A hydraulic manifold is screwed to the outside of a thin-walled, oil-filled aluminium box, with its valves reaching inside. The box's back, 12.7 mm of weldable aluminium, will not stay flat enough to seal on. Provide the seat between them.

Datum: the middle of the valve row, x across, z up.

- Manifold face: 139.7 x 456 mm, about 22 kg with its valves.
- Nine valves at 46 mm pitch along z, with coils 36 mm in diameter, must pass through.
- Six M10 screws at x = ±52 and z = -161, 23 and 161; they enter by 17 mm.
- A 5 mm sealing cord lies in the manifold's face, in a groove whose outer edge measures 131.4 x 448.4 mm.
- Oil inside is 0.4 bar above the surrounding sea.
- Two a year.

The seal needs a flat face, and welding will distort whatever I add. So I weld on a thick pad and mill it afterwards. It starts as 19.05 mm plate and ends at 18 mm, which leaves about 1 mm to clean up. That still gives the M10 screws their full 17 mm of thread. The material is 5052, which welds well to the box and stands seawater.

The pad is 150 x 466 mm, so the sealing groove's outer edge stays about 9 mm inside it all round. One slot, 50 x 418 mm, passes all nine valves with 7 mm beside each coil. Nine separate holes would leave webs of only a few millimetres.

The blank and its slot are cut by laser. The six threads are cut after welding, together with the facing, so they stand square to the sealing face. From that face the drill goes 24 mm deep and the tap 21 mm, on into the box's back: a hole that stopped at 18 mm would have no room for the tap's lead below 17 mm of full thread.

CAD program (OpenSCAD, mm):

```openscad
// Manifold pad. Its y is the brief's z, upward; its own z points out to the manifold, from the middle of the plate before facing.

$fn = 96;

PLATE_19 = 19.05;
M10 = 10;
MANIFOLD_PAD = [150, 466];
MANIFOLD_PAD_T = 18;  // faced after welding
MANIFOLD_PAD_R = 10;
VALVES = 9;
VALVE_STEP = 46;
MANIFOLD_SCREW_X = 52;
MANIFOLD_SCREW_ROWS = [-3.5, 0.5, 3.5];
VALVE_WINDOW = 50;
BOTH = [-1, 1];

module rounded_rectangle(size, r) {
    offset(r = r)
        square([size.x - 2 * r, size.y - 2 * r], center = true);
}

// The slot that the valves stand through.
module valve_window() {
    hull()
        for (way = BOTH)
            translate([0, way * (VALVES - 1) / 2 * VALVE_STEP])
                circle(d = VALVE_WINDOW);
}

module manifold_screw_holes() {
    for (way = BOTH, row = MANIFOLD_SCREW_ROWS)
        translate([way * MANIFOLD_SCREW_X, row * VALVE_STEP])
            circle(d = M10);
}

module manifold_pad() {
    translate([0, 0, -PLATE_19 / 2])
        linear_extrude(height = MANIFOLD_PAD_T)
            difference() {
                rounded_rectangle(MANIFOLD_PAD, MANIFOLD_PAD_R);
                valve_window();
                manifold_screw_holes();
            }
}

manifold_pad();
```
